- Holds the greased gears that turn one disc of a window cleaning robot. Damp and suction stay outside.
- Datum: output shaft x = y = 0, glass z = 0, mm.
- Chassis: hole 20.2 from z = 17, widened to 22.4 from 18.2 to 20.2 for an O-ring 20 x 1.5. Floor under the idler pin at z = 19. Posts for 2.9 screws, tops z = 37, at (31.9, 8.5), (-21.2, 25.3), (-46.3, -42.4).
- Lower shaft bearing 8 x 16 x 5, from z = 18.2. Gear 53 across, z = 24 to 31.5.
- Idler pin 4 x 20 at (-21.5, -22.3), from z = 20.5. Its wheel: 41 across, z = 32 to 38. The wheel's pinion: 12.6 across, z = 24 to 32.
- Motor face x = 0.5, axis y = -44.9, z = 35; pilot 10, M2.5 screws at z = 27 and 43.
- Worm bearing 3 x 8 x 4, x = -38 to -34; thrust 24 N both ways. Worm 7 across, its end at x = -39.9, with a clip 6 across behind the bearing.
- A lid from z = 39 carries the upper bearing and the pin's top, and is pushed up with 53 N. Its screws are thread-forming, 2.2 x 6.5.
- The teeth push shaft and pin opposite ways with 94 N.
- 100,000 a year.

Shaft, pin and worm must keep their distances under 94 N, so the case is one moulding in PA6-GF30, with walls of 1.6 mm. The mould's core forms the seats of the shaft's bearing and the pin together, so they lie true to each other. They are used as moulded: 15.92 mm for the bearing and 3.96 mm for the pin, both press fits.

One slide forms the motor's face, 2.5 mm thick, with its pilot hole and screw holes.

The worm's bearing drops from above into a pocket between two slotted walls, which take its thrust both ways. The lid then closes the pocket, so no extra retainer is needed.

Below, a 20 mm spigot enters the chassis. It leaves 1.2 mm for the 1.5 mm O-ring, a squeeze of 20%.

A moulded 3 mm dowel and the idler pin place the lid. Three of its four screws stand round the output shaft, where the 53 N arrives.

The part in FreeCAD (millimetres):

```python
"""Gear case."""

import math
import FreeCAD as App
import Part
from FreeCAD import Vector

WALL, THIN, DRAFT = 2, 1.6, 1
SLOPE = math.tan(math.radians(DRAFT))
LEAD_IN = 0.4
BIG_CLEAR = 3.2
SMALL_PILOT = 1.75
SMALL_BOSS = 4.6
BAND_LOW = 17
PAD_D = 149
GEAR_MODULE = 1
GEAR_TEETH = 52
PINION_TEETH = 10
WORM_MODULE = 0.7
WORM_WHEEL_TEETH = 56
WORM_PITCH_D = 5.6
HELIX = math.degrees(math.asin(WORM_MODULE / WORM_PITCH_D))
WORM_LEAD = math.pi * WORM_MODULE / math.cos(math.radians(HELIX))
WORM_WHEEL_R = WORM_WHEEL_TEETH * WORM_LEAD / (2 * math.pi)
PINION_TURN, GEAR_CENTRES = 226, GEAR_MODULE * (GEAR_TEETH + PINION_TEETH) / 2
PINION_X, PINION_Y = GEAR_CENTRES * math.cos(math.radians(PINION_TURN)), GEAR_CENTRES * math.sin(math.radians(PINION_TURN))
WORM_Y, WORM_Z = PINION_Y - WORM_WHEEL_R - WORM_PITCH_D / 2, 35
GEAR_LOW = 24
MOTOR_X, FLANGE_T, WORM_X = PINION_X + 22, 2.5, PINION_X + 19
WORM_NECK_TO = 31.5
WORM_L = 37.4
THRUST_D = 8
THRUST_W = 4
THRUST_X = WORM_X - WORM_NECK_TO
THRUST_WALL, THRUST_SLOT, THRUST_PLAY = 1.4, 6.8, 0.04  # the bearing lies in a pocket between two slotted walls, under the lid
PIN_D = 4
PIN_LOW = 20.5
CASE_LOW, TROUGH_LOW, CASE_STEP, CASE_TOP = 20.2, 29.4, 29.8, 39
CASE_ROOMS = [(0, 0, 27.3, CASE_LOW), (PINION_X, PINION_Y, 7.2, CASE_LOW), (PINION_X, PINION_Y, 21, CASE_STEP)]  # x, y, radius, underside
TROUGH_W, TROUGH_END, PILOT_D = 8.2, WORM_X - WORM_L - 0.8 - THIN, 20
CASE_EARS = [(31.9, 8.5), (-21.2, 25.3), (TROUGH_END - 4, WORM_Y + 2.5)]
RIB_SCREWS = [(-10.5, 28.8), (26.5, -15.3), (-30.5, 0)]
LID_SCREWS = [*RIB_SCREWS, (THRUST_X, WORM_Y - 7.6)]
BEARING_W = 5
BEARING_LIP = 13.6
BEARING_ZS = (18.2, 32.7)
DOWEL_AT, DOWEL_D = (22.4, 20.9), 3  # moulded on the case; with the idler pin, it holds the lid's bearing in line
BEARING_SEAT, PIN_SEAT, MOTOR_SEAT = 15.92, 3.96, 10.1  # as moulded; bearing and pin are pressed into the case, and the lid carries the pin's other end
MOTOR_SCREW_R = 8


def post(d, tip, root, x=0, y=0):
    """A round boss or core, d across at the level tip and drafted toward the level root."""
    radii = d / 2, d / 2 + abs(tip - root) * SLOPE
    return Part.makeCone(*(radii if tip < root else radii[::-1]), abs(tip - root), Vector(x, y, min(tip, root)))


def rod(d, z0, z1, x=0, y=0):
    return Part.makeCylinder(d / 2, z1 - z0, Vector(x, y, z0))


def lead_in(d, mouth, x=0, y=0):
    """A chamfer at the mouth of a bore that opens upward."""
    return Part.makeCone(d / 2, d / 2 + LEAD_IN, LEAD_IN, Vector(x, y, mouth - LEAD_IN))


def prism(points, direction):
    return Part.Face(Part.makePolygon(points + points[:1])).extrude(direction)


def turned(*profile):
    """The solid of revolution about z of a profile of (radius, z) corners."""
    points = [Vector(r, 0, z) for r, z in profile]
    return Part.Face(Part.makePolygon(points + points[:1])).revolve(Vector(0, 0, 0), Vector(0, 0, 1), 360)


def case_body(more, rise, top):
    """The gear case's chambers, grown by more on their sides, from rise above their undersides up to top."""
    end = MOTOR_X - FLANGE_T + more
    near, far, tip = WORM_Y - TROUGH_W / 2 - more, WORM_Y + TROUGH_W / 2 + more, TROUGH_END if more else THRUST_X + THRUST_WALL + 0.15
    low = TROUGH_LOW + rise
    outlines = []
    for z, g in ((low, 0), (top, (top - low) * SLOPE)):
        corners = [(tip - g, near - g), (end + g, near - g), (end + g, PINION_Y + g),
                   (PINION_X - g, PINION_Y + g), (PINION_X - g, far + g), (tip - g, far + g)]
        outlines.append(Part.makePolygon([Vector(x, y, z) for x, y in corners + corners[:1]]))
    trough = Part.makeLoft(outlines, True, True)
    rooms = [post(2 * (r + more), underside + rise, top, x, y) for x, y, r, underside in CASE_ROOMS]
    return rooms[0].multiFuse(rooms[1:] + [trough]).removeSplitter()


def thrust_pocket():
    """The pocket for the worm's bearing and the slot for its neck and clip, both open to the lid."""
    parts = []
    for d, x0, x1 in ((THRUST_D + THRUST_PLAY, THRUST_X - THRUST_W - THRUST_PLAY, THRUST_X + THRUST_PLAY), (THRUST_SLOT, TROUGH_END + THIN, THRUST_X + THRUST_WALL + 0.5)):
        r, h = d / 2, CASE_TOP - WORM_Z + 0.1
        # the drafted sides are d apart at the top and meet the round at this angle above its middle
        draft = math.radians(DRAFT)
        angle = math.acos((r - h * SLOPE) * math.cos(draft) / r) - draft
        y, z = r * math.cos(angle), r * math.sin(angle)
        left, right = Vector(x0, WORM_Y - y, WORM_Z + z), Vector(x0, WORM_Y + y, WORM_Z + z)
        arc = Part.Arc(left, Vector(x0, WORM_Y, WORM_Z - r), right).toShape()
        sides = Part.makePolygon([right, Vector(x0, WORM_Y + r, WORM_Z + h), Vector(x0, WORM_Y - r, WORM_Z + h), left])
        parts.append(Part.Face(Part.Wire([arc, *sides.Edges])).extrude(Vector(x1 - x0, 0, 0)))
    return parts[0].fuse(parts[1]).removeSplitter()


def motor_bores():
    """The holes for the motor's pilot and screws."""
    inward = Vector(-1, 0, 0)
    pilot = Part.makeCylinder(MOTOR_SEAT / 2, FLANGE_T + 1.2, Vector(MOTOR_X + 1, WORM_Y, WORM_Z), inward)
    mouth = Part.makeCone(MOTOR_SEAT / 2 + LEAD_IN, MOTOR_SEAT / 2, LEAD_IN, Vector(MOTOR_X, WORM_Y, WORM_Z), inward)
    screws = [Part.makeCylinder(1.4, FLANGE_T + 1.05, Vector(MOTOR_X + 1, WORM_Y, WORM_Z + z), inward)
              for z in (MOTOR_SCREW_R, -MOTOR_SCREW_R)]
    return pilot.multiFuse([mouth, *screws])


def toward_wall(x, y):
    """The middle of the wall that an ear or boss at x, y hangs on."""
    if y > PINION_Y:
        return Vector(x, y, 0).normalize() * (CASE_ROOMS[0][2] + 1)
    return Vector(TROUGH_END + 1, y, 0) if x < TROUGH_END else Vector(x, WORM_Y - TROUGH_W / 2 - 1, 0)


def ear_plate(x, y, width):
    """A round-ended plate from the wall to the ear at x, y, under the case's top."""
    up = Vector(0, 0, CASE_TOP)
    a, b = toward_wall(x, y) + up, Vector(x, y, 0) + up
    along = (b - a).normalize() * (width / 2)
    side = Vector(-along.y, along.x, 0)
    outline = Part.Wire([
        Part.LineSegment(a - side, b - side).toShape(),
        Part.Arc(b - side, b + along, b + side).toShape(),
        Part.LineSegment(b + side, a + side).toShape(),
        Part.Arc(a + side, a - along, a - side).toShape(),
    ])
    return Part.Face(outline).extrude(Vector(0, 0, -WALL))


back, reach, floor = MOTOR_X - FLANGE_T, MOTOR_SCREW_R + 3.5, CASE_LOW + THIN

# flange for the motor
flange = prism([Vector(MOTOR_X, WORM_Y + y, WORM_Z + z) for y, z in (
    (4, -reach), (8, -5), (8.2, CASE_TOP - WORM_Z), (4, reach), (-4, reach), (-8.2, CASE_TOP - WORM_Z), (-8, -5), (-4, -reach))],
    Vector(-2 * FLANGE_T, 0, 0))
flange = flange.common(prism([Vector(x, 0, z) for x, z in (
    (back + 0.12, WORM_Z - reach - 1), (MOTOR_X + 1, WORM_Z - reach - 1), (MOTOR_X + 1, WORM_Z + reach + 1),
    (back + 0.05, WORM_Z + reach + 1), (back - 0.05, CASE_TOP))],
    Vector(0, -PAD_D, 0)))

ears = [ear_plate(x, y, 7.4) for x, y in CASE_EARS]
bosses = [post(SMALL_BOSS, CASE_TOP - 7, CASE_TOP, x, y) for x, y in LID_SCREWS]
dowel_boss = post(DOWEL_D + 1.6, CASE_TOP - WALL, CASE_TOP, *DOWEL_AT)
dowel = turned((0, CASE_TOP), (DOWEL_D / 2, CASE_TOP), (DOWEL_D / 2, CASE_TOP + THIN), (DOWEL_D / 2 - LEAD_IN, CASE_TOP + THIN + LEAD_IN),
               (0, CASE_TOP + THIN + LEAD_IN)).translated(Vector(*DOWEL_AT, 0))

case = case_body(THIN, 0, CASE_TOP)
case = case.multiFuse([flange, *ears, *bosses, dowel_boss, dowel]).removeSplitter()
case = case.cut(case_body(0, THIN, CASE_TOP)).cut(thrust_pocket())

pilot = turned((0, BAND_LOW), (PILOT_D / 2 - LEAD_IN, BAND_LOW), (PILOT_D / 2 - 0.03, BAND_LOW + LEAD_IN), (PILOT_D / 2 + 0.02, CASE_LOW), (PILOT_D / 2, floor),
               (PILOT_D / 2 - 0.1, BEARING_ZS[0] + BEARING_W), (0, BEARING_ZS[0] + BEARING_W))
case = case.fuse(pilot).removeSplitter()
case = case.cut(rod(BEARING_SEAT, BEARING_ZS[0], CASE_TOP))
case = case.cut(lead_in(BEARING_SEAT, BEARING_ZS[0] + BEARING_W))
case = case.cut(rod(BEARING_LIP, BAND_LOW, CASE_TOP))

case = case.multiFuse([
    rod(PIN_D + 3.6, floor - 0.1, GEAR_LOW, PINION_X, PINION_Y),
    rod(PIN_D + 3, CASE_LOW - 0.9, CASE_LOW, PINION_X, PINION_Y),
]).removeSplitter()
case = case.cut(rod(PIN_SEAT, PIN_LOW, GEAR_LOW, PINION_X, PINION_Y))
case = case.cut(lead_in(PIN_SEAT, GEAR_LOW, PINION_X, PINION_Y))

case = case.cut(motor_bores())
for x, y in CASE_EARS:
    case = case.cut(rod(BIG_CLEAR, CASE_TOP - WALL, CASE_TOP, x, y))
for x, y in LID_SCREWS:
    case = case.cut(rod(SMALL_PILOT + 0.15, CASE_TOP - 7, CASE_TOP, x, y))

result = case.removeSplitter()
Part.show(result)
```
